In a spectrophotometer, this lever turns the diffraction grating as a cam pushes its end. Measured from the pivot axis, it is fixed on a 6.02 mm ground spigot 1.8 mm long, which has a 7.96 mm shoulder behind it and an M3 thread in its end, carries an 8 mm round follower centred 33 mm out, whose M3 screw stands 0.5 mm to one side of that line, and takes the 0.5 mm wire hook of a return spring 17 mm out, 110° round from the follower on that same side. The spring pulls with up to about 5 N, the lever swings through 37° indoors, and any slip on the spigot becomes a wavelength error; 2,000 are made a year.

The lever must hold its angle on the shaft and its length to the follower. Strength hardly matters. A flat laser-cut blank in 2 mm DC01 puts all three points in one outline, and the finished lever is blackened.

The pivot hole is reamed to 6.00 mm, a 0.02 mm press on the spigot, so there is no play. At 2 mm the plate stands 0.2 mm proud of the spigot, which lets a screw and washer clamp it as well. A 14 mm disc surrounds the hole.

The follower's arm is 8 mm wide, as wide as the follower, and is tapped M3 through. The spring's tail is 6 mm wide with a 2 mm eye. At the disc's edge it bends under 5 N × 10 mm = 50 N mm, about 4 MPa on a 2 × 6 mm section.

The model, in build123d:

```python
"""Grating lever."""

import math
from build123d import *

def sin(angle):
    return math.sin(math.radians(angle))


def cos(angle):
    return math.cos(math.radians(angle))


def polar(radius, angle):
    return Vector(radius * cos(angle), radius * sin(angle))


PLATE = 2
SPIGOT_BORE = 6
LEVER_L = 33
TAIL_L = 17
LEVER_TAIL = 110
THROW = 0.5
EYE_D = 2

with BuildPart() as lever:
    with BuildSketch():
        Circle(7)
        SlotCenterPoint((LEVER_L / 2, 0), (LEVER_L, 0), 8)
        SlotCenterPoint(polar(TAIL_L / 2, LEVER_TAIL), polar(TAIL_L, LEVER_TAIL), 6)
    extrude(amount=PLATE)
    for p, d in (((0, 0), SPIGOT_BORE), ((LEVER_L, THROW), 3), (polar(TAIL_L, LEVER_TAIL), EYE_D)):
        with Locations(p):
            Hole(d / 2)

result = lever.part
```
